Three joints of a welding robot are driven by small motors through toothed belts. Each motor needs a mount that lets a fitter tighten its belt and then clamp it. 900 are needed a year, all alike.

Datum: the motor's axis; x along the belt.
- Motor: 40 mm square, pilot 30 mm and 2.5 high, flange 5 thick with four 4.5 mm holes on a 46 circle at 45°. Its M4 screws are 10 long and come from the motor's side.
- Robot: two M5 threads at y = ±31, in a flat seat with 76 mm clear across y. Between the threads the seat is open: 40 mm across y at one joint, for the pulley and the tips of the motor's screws, and 48 mm at the other two, where the motor itself passes through.
- Adjustment: at least 4 mm along x.
- Belt pull: up to 250 N, pretension included.
- Dry, closed space.

A flat plate that lies on the seat and carries the motor does the whole job, so it is laser-cut S235 with no bends.

Two slots at y = ±31, 5.5 wide, let the plate slide 5 mm along the belt. The M5 screws then clamp it. At a modest 5 kN each they hold 2 × 5,000 × 0.12 = 1,200 N by friction, well over the 250 N of belt pull.

The thickness is 4.76 mm. The M4 screws reach 5 mm past the motor's flange, so the plate's full depth is threaded and used. It is also deeper than the motor's 2.5 mm pilot, which sits in a 30.3 mm hole.

The outline is 48 × 74 with cut corners, which fits the 76 mm seat. The threads are cut in a jig after lasering, and the plate is zinc-plated.

The part in CadQuery (millimetres):

```python
"""Motor plate."""

import cadquery as cq

CLEAR = {3: 3.4, 4: 4.5, 5: 5.5, 6: 6.6, 8: 9, 10: 11, 16: 18}
THICK = 4.76
MOTOR_40_PILOT = 30
MOTOR_40_PCD = 46
MOTOR_40_SCREW = 4

PLATE_SLOTS = [(0, -31), (0, 31)]
PLATE_SLIDE = 5
MOTOR_PLATE = [(-24, -24), (-10, -37), (10, -37), (24, -24), (24, 24), (10, 37), (-10, 37), (-24, 24)]
PLATE_CORNER = 4

plate = (
    cq.Workplane("XY")
    .polyline(MOTOR_PLATE)
    .close()
    .extrude(THICK)
    .edges("|Z")
    .fillet(PLATE_CORNER)
    .faces(">Z")
    .workplane(origin=(0, 0, THICK))
    .tag("top")
    .hole(MOTOR_40_PILOT + 0.3)
    .workplaneFromTagged("top")
    .pushPoints(PLATE_SLOTS)
    .slot2D(PLATE_SLIDE + CLEAR[5], CLEAR[5])
    .cutThruAll()
    .workplaneFromTagged("top")
    .polarArray(MOTOR_40_PCD / 2, 45, 360, 4)
    .hole(MOTOR_40_SCREW)
)

result = plate
```
